A drone's folding arm is locked open by hand, without tools, by a part that runs on its 40 mm tube. Distances are from the hinge along the arm. Two half-round shells lie round the tube, one fixed to the body and one to the arm. Together they form a 48 mm outside thread of 4 mm pitch and 1.6 mm depth from 23 to 42 mm, then a 10° taper that narrows from 43.8 mm at 62 mm to 42.4 mm at 66 mm. Between thread and taper the shells are 43.8 mm wide. The body's end face stands at 20 mm, in the way of anything wider than the shells. The halves of the thread may lie 0.25 mm out of step. In flight the rotor lifts with up to 150 N at 530 mm, and the joint must have no play. To fold, the part slides out past 66 mm and stays on the tube. It sees dust, chemicals and wet gloves; 8,000 a year.

A sleeve nut does the job: thread at the mouth, taper inside, and a 40.3 mm collar that slides on the tube. Fewer than five turns free it. The taper squeezes both shells onto the tube and can be drawn 3 mm further as it wears, which closes the grip by 0.5 mm a side.

The thread groove is cut about 0.5 mm wider than the shells' ridge, so halves out of step still enter. If thread and taper carried all the bending, 150 N x 498 mm over the 32 mm between them makes 2.3 kN. On a taper 43 mm wide and 4 mm long that is about 14 MPa, which suits glass-filled PA6.

The outside is about 54 mm with eight flats for a gloved hand, and slims toward the tube. The body is moulded with a plain mouth. The thread is then cut on a lathe, which saves an unscrewing core.

The part in build123d (millimetres):

```python
"""Lock sleeve. Along z from its mouth, which lies 23 mm from the hinge when the unworn taper is tight: 48 x 4 thread, its relief, then the cone that closes the two shells on the tube. STUB_END is the shells' outer end, from the hinge."""

import math
from build123d import *

ARM_D = 40
THREAD_D = 48
THREAD_PITCH = 4
THREAD_DEPTH = 1.6
THREAD_FROM = 23
CONE_R, CONE_TIP_R, CONE_ANGLE, STUB_END, TAKE_UP = 21.9, 21.2, 10, 66, 3  # a taper seat, and how much further the sleeve can be drawn up it
SLEEVE_D = 54
SLEEVE_END_D = 46
SLEEVE_LENGTH = 58
SLEEVE_FLUTES = 8


def slope(angle):
    return math.tan(math.radians(angle))


def rect(x0, x1, y0, y1):
    return [(x0, y0), (x1, y0), (x1, y1), (x0, y1)]


def anticlockwise(points):
    return list(points) if sum(a[0] * b[1] - a[1] * b[0] for a, b in zip(points, [*points[1:], points[0]])) > 0 else list(points)[::-1]


def shrunk(points, by):
    """The outline with every side moved inward."""
    corners = [Vector(*p) for p in anticlockwise(points)]
    inward = [Vector(0, 0, 1).cross(b - a).normalized() for a, b in zip(corners, corners[1:] + corners[:1])]
    moved = [p + (m + n) * (by / (1 + m.dot(n))) for p, m, n in zip(corners, inward[-1:] + inward, inward)]
    return [(p.X, p.Y) for p in moved]


def prism(points, z0, z1, draft=0, on=Plane.XY):
    """The outline at z0, drawn to z1 and narrowing by the draft."""
    ends = ((anticlockwise(points), z0), (shrunk(points, abs(z1 - z0) * slope(draft)), z1))
    foot, top = ([on.from_local_coords((*p, z)) for p in outline] for outline, z in ends)
    sides = zip(foot, foot[1:] + foot[:1], top[1:] + top[:1], top)
    return Solid(Shell([Face(Wire.make_polygon(corners)) for corners in (foot, top, *sides)]))


def turned(profile, on=Plane.XY):
    """The profile (radius, z) revolved about the plane's z."""
    face = Face(Wire.make_polygon([on.from_local_coords((r, 0, z)) for r, z in profile]))
    return Solid.revolve(face, 360, Axis(on.origin, on.z_dir))


ALONG_Y = Plane.XZ  # sketch (x, z), drawn along -y


def cut(*shapes):
    add(list(shapes), mode=Mode.SUBTRACT)


def thread_groove(root_r, crest_r, root_w, turns):
    """A 60 degree groove, swept from the +x side through a part of a turn or a whole one."""
    mouth = root_w / 2 + abs(crest_r - root_r) * slope(30)
    section = Wire.make_polygon([(crest_r, 0, -mouth), (root_r, 0, -root_w / 2), (root_r, 0, root_w / 2), (crest_r, 0, mouth)])
    return Solid.sweep(Face(section), Edge.make_helix(THREAD_PITCH, THREAD_PITCH * turns, THREAD_D / 2), is_frenet=True)


def on_cone(r):
    """Where along the arm the taper seat has this radius."""
    return STUB_END - (r - CONE_TIP_R) / slope(CONE_ANGLE)


NUT_MINOR, NUT_MAJOR, NUT_ROOT, NUT_RELIEF = THREAD_D / 2 - THREAD_DEPTH + 0.15, THREAD_D / 2 + 0.15, 1.4, (17, 23)  # the root's width lets the two halves of the thread lie 0.5 out of step
threaded = True

relief_end, cone_end, r, collar, wide = NUT_RELIEF[1], STUB_END + TAKE_UP - THREAD_FROM, SLEEVE_D / 2, ARM_D / 2 + 0.15, CONE_R + 0.18
with BuildPart() as sleeve:
    with BuildSketch(Plane.XZ):
        Polygon((NUT_MAJOR + 0.3, 0), (r + 0.4, 0), (r, 34), (SLEEVE_END_D / 2, SLEEVE_LENGTH), (collar + 0.5, SLEEVE_LENGTH), (collar, SLEEVE_LENGTH - 0.5), (collar + 0.15, cone_end),
                (CONE_TIP_R - TAKE_UP * slope(CONE_ANGLE), cone_end), (wide, on_cone(wide) - THREAD_FROM), (NUT_MINOR - 0.3, relief_end), *([(NUT_MINOR, relief_end), (NUT_MINOR, 2)] if threaded else [(NUT_MINOR - 0.05, 2)]), align=None)
    revolve(axis=Axis.Z)
    with PolarLocations(0, SLEEVE_FLUTES):
        cut(prism([(r - 0.5, 4), (r + 2, 4), (r + 2, 48), (r - 1.4, 48)], -6, 6, on=ALONG_Y))
    if threaded:
        groove = thread_groove(NUT_MAJOR, NUT_MINOR - 0.2, NUT_ROOT, 1)
        cut(turned(rect(0, NUT_MAJOR + 0.05, *NUT_RELIEF)))
        for k in range(-1, 5):
            cut(Pos(0, 0, k * THREAD_PITCH - 1) * groove)

result = sleeve.part
```
